This plate closes the rear window of a robot's base and carries everything that plugs in there. Measure from the window's centre, x across and y up.

The window is 190 × 100 mm. Round it, the base has six M5 threads at x = 0 and ±101, y = ±58, and a flat gasket. Inside, air stands at up to 12 kPa.

Two bulkhead sockets sit side by side outside. Each needs an opening 35 mm wide, one 66 and one 86 mm high, and four M4 screws, on 32 × 83 and 32 × 103 mm. Their locking levers are 56 mm wide.

On the inside go a circuit board, held at four M3 points on 74 × 48 mm, and a cable clamp on two M5 posts 84 mm apart. The clamp takes the pull of the harness. All of it should come out as one unit. The booth air is damp and carries solvent. 200 a year.

Everything mounts flat on one side or the other, so this is a flat blank: 5 mm S235, laser-cut, tapped and zinc-plated against the damp. At 218 × 132 mm it laps the window by 14 mm at the sides and 16 mm above and below, which gives the gasket its land and the six screws their place.

The sockets stand at x = 12 and 72. At 60 mm apart, their 56 mm levers clear each other by 4 mm. The board goes to the other side, centred at x = -48.

The clamp's posts screw into the 25 mm strip between the two openings, so the harness is gripped midway behind the two sockets.

All threads are cut in the plate itself, so there are no loose nuts inside the base. Five millimetres gives the M5 posts one diameter of thread. The air pushes with only 0.012 × 190 × 100 = 228 N, shared by six screws.

CAD program (OpenSCAD, mm):

```openscad
// Connector plate.

$fn = 96;

CLEARANCE_5 = 5.5;

PLATE = [218, 132];
PLATE_T = 5;
PLATE_SPOTS = [for (i = [-1, 0, 1], j = [-1, 1]) [i * (PLATE[0] / 2 - 8), j * (PLATE[1] / 2 - 8)]];
SOCKET_LS = [93, 113];
SOCKET_XS = [12, 72];
SOCKET_CUTS = [for (length = SOCKET_LS) [35, length - 27]];
SOCKET_SCREWS = [for (length = SOCKET_LS) [32, length - 10]];
BOARD_SCREWS = [74, 48];
BASE_BOARD = [-48, 0];  // on the inside of the connector plate
GRIP_SPAN = 84;
GRIP_POSTS_AT = [(SOCKET_XS[0] + SOCKET_XS[1]) / 2, 0];

function corners(size) = [for (i = [-1, 1], j = [-1, 1]) [i * size[0] / 2, j * size[1] / 2]];

module rounded_rectangle(size, r) {
    offset(r = r)
        square([size[0] - 2 * r, size[1] - 2 * r], center = true);
}

module holes(points, d) {
    for (p = points)
        translate(p)
            circle(d = d);
}

linear_extrude(height = PLATE_T)
    difference() {
        rounded_rectangle(PLATE, 6);

        for (i = [0, 1])
            translate([SOCKET_XS[i], 0]) {
                rounded_rectangle(SOCKET_CUTS[i], 3);
                holes(corners(SOCKET_SCREWS[i]), 4);
            }

        holes(PLATE_SPOTS, CLEARANCE_5);

        translate(BASE_BOARD)
            rotate(90)
                holes(corners(BOARD_SCREWS), 3);

        translate(GRIP_POSTS_AT)
            holes([for (s = [-1, 1]) [0, s * GRIP_SPAN / 2]], 5);
    }
```
